This part closes a quadcopter's body and is the seat for a strapped-on battery and an action camera, which press on it with 32 N in a pull-out. From the frame's centre, nose negative, it rests on eight M3 standoffs at (−73, ±16.3), (−35.5, ±10), (26.5, ±18.5) and (86.5, ±10) mm. Two upright camera plates, 2.5 mm thick with inner faces 10 mm from the centre line, locate in it by tabs 6 mm long at −72.5 and 4 mm at −43.5, each with its four upright edges chamfered 0.4 mm. The action camera needs a 20 mm M3 square that shares the standoffs at −35.5, and an antenna socket needs a 6.5 mm hole near the tail. Propellers sweep to 27 mm from the centre line. The battery's underside must meet no screw heads. Yearly number: 300.

A flat plate routed from 3 mm phenolic laminate does all of this at low cost. The battery seat calls for countersunk screws: 6 mm countersinks take the 5.7 mm heads flush.

Between the standoffs at −35.5 and 26.5 the plate narrows to 26.8 mm, which gives the strap a waist to sit in. Windows save mass but leave 12 mm of material at the weakest section. With 32 N at mid-span, the stress is 32 × 62 / 4 / (12 × 3² / 6) = 28 MPa, against roughly 100 MPa.

The tab slots have relieved corners, which the tabs enter only with their 0.4 mm chamfers, since square ones would catch in the 0.9 mm radii. The slots are 2.7 mm wide, with the spare width outside for thick sheet. Two holes at −55.5 complete the 20 mm square. The nose is forked and the tail notched. Countersinks near the slots and the tail edge keep only 0.6 to 0.8 mm of land, a tight spot accepted for the standoff positions.

The part in CadQuery (millimetres):

```python
"""Top plate."""

import math

import cadquery as cq

TOP_T = 3.0
CAMERA_T = 2.5
EDGE = 0.4  # chamfer round the upper face; the camera plates, tabs included, have it round both faces
CORNER = 0.9
M2_HOLE, M3_HOLE = 2.2, 3.2
SUNK_D = 6.0
ROOT_OUTER, ROOT_INNER = (26.5, 18.5), (35.5, 10.0)  # the middle standoffs; the front pair takes ROOT_INNER at -x
NOSE_POST, TAIL_POST = (-73.0, 16.3), (86.5, 10.0)
FRONT_POST, REAR_POST = (-ROOT_INNER[0], ROOT_INNER[1]), ROOT_OUTER
TOP_HALF = [(-73, 0, 10), (-75.5, 7.3, 5), (-82, 9.7, 0.8), (-82, 13, 1.5), (-76, 20.6, 4), (-71, 20.6, 4), (-65, 15.3, 2),
            (-41.3, 15.3, 1.5), (-39.5, 16.5, 1), (-32, 15.7, 2), (-29, 13.4, 2), (19.5, 13.4, 3), (24, 23.5, 2.5), (30, 22, 4),
            (35.3, 13.8, 2), (68.7, 9.8, 4), (76, 15.2, 1.5), (90.7, 13.9, 2.5), (90.7, 5.8, 2.5), (84.3, 5.8, 2), (81, 0, 4)]
TOP_WINDOW_HALVES = [
    [(-24, 0, 1), (-19, 7.4, 1), (-12.3, 7.4, CORNER), (-17.5, 0, 0.5)],
    [(-10.5, 0, 1), (-5.5, 7.4, 1), (0.9, 7.4, CORNER), (-2, 3.5, 0.3), (11.6, 3.5, CORNER), (9, 0, 0.5)],
    [(24, 0, 1), (29, 7.2, 1), (38, 6.6, CORNER), (33.4, 0, 0.5)],
    [(39, 0, 1), (43.2, 6, 1), (66.5, 4.2, CORNER), (66.5, 0, 0)],
]
ACTION_CAMERA_HOLE = (FRONT_POST[0] - 20, FRONT_POST[1])  # 20 x 20 with the front standoffs
SMA_X, SMA_D = 74.5, 6.5  # SMA bulkhead socket, used when no printed cage for the video transmitter is fitted under the plate
TIE_HOLES = [(74, 6.5), (76.5, 10)]
CAMERA_BAY = 20.0  # takes 20 mm cameras, and 19 and 14 mm ones on spacers
CAMERA_Y = (CAMERA_BAY + CAMERA_T) / 2
TOP_TABS = [(-72.5, 6.0), (-43.5, 4.0)]  # middle, length
TAB_PLAY, TAB_RELIEF = 0.05, 0.3  # a slot is so much larger than its tab, and the cutter runs so far past its corners
SHEET_PLAY = 0.15  # and so much wider again on its outer side, for thick sheet; a spacer screwed between the camera plates holds them to the inner sides


def both(point):
    """A point of the right-hand side and its twin on the left."""
    return [(point[0], side * point[1]) for side in (1, -1)]


def whole(half):
    """The corners of an outline that is symmetric about the x axis."""
    corners = half + [(x, -y, r) for x, y, r in reversed(half) if y]
    return [(x, y, r) for x, y, r in corners if y or r]


def outline(corners):
    """A closed wire through the corners (x, y, radius)."""
    points = [cq.Vector(x, y) for x, y, _ in corners]
    wire = cq.Workplane("XY")
    for i, (_, _, radius) in enumerate(corners):
        point = points[i]
        back = (points[i - 1] - point).normalized()
        ahead = (points[(i + 1) % len(points)] - point).normalized()
        half_angle = back.getAngle(ahead) / 2
        reach = radius / math.tan(half_angle)
        start, end = point + back * reach, point + ahead * reach
        middle = point + (back + ahead).normalized() * (radius / math.sin(half_angle) - radius)
        wire = wire.lineTo(start.x, start.y) if i else wire.moveTo(start.x, start.y)
        wire = wire.threePointArc((middle.x, middle.y), (end.x, end.y))
    return wire.close()


def tab_slots(x, long):
    """The cutter for the slots of one tab of both camera plates, with relieved corners."""
    wide = CAMERA_T + TAB_PLAY + SHEET_PLAY
    span = long - 2 * CORNER
    y = CAMERA_Y + SHEET_PLAY / 2
    return (
        cq.Workplane("XY")
        .pushPoints(both((x, y)))
        .rect(span, wide)
        .extrude(TOP_T)
        .pushPoints(both((x - span / 2, y)) + both((x + span / 2, y)))
        .slot2D(wide + 2 * TAB_RELIEF, 2 * CORNER, 90)
        .extrude(TOP_T)
    )


TOP_POSTS = [spot for post in (NOSE_POST, FRONT_POST, REAR_POST, TAIL_POST) for spot in both(post)]

plate = outline(whole(TOP_HALF)).extrude(TOP_T).faces(">Z").edges().chamfer(EDGE)
for window in TOP_WINDOW_HALVES:
    plate = plate.cut(outline(whole(window)).extrude(TOP_T))
for x, length in TOP_TABS:
    plate = plate.cut(tab_slots(x, length + TAB_PLAY))

result = (
    plate.faces(">Z")
    .workplane(origin=(0, 0, TOP_T))
    .pushPoints(TOP_POSTS + both(ACTION_CAMERA_HOLE))
    .cskHole(M3_HOLE, SUNK_D, 90)
    .pushPoints([(SMA_X, 0)])
    .hole(SMA_D)
    .pushPoints([spot for hole in TIE_HOLES for spot in both(hole)])
    .hole(M2_HOLE)
)
```
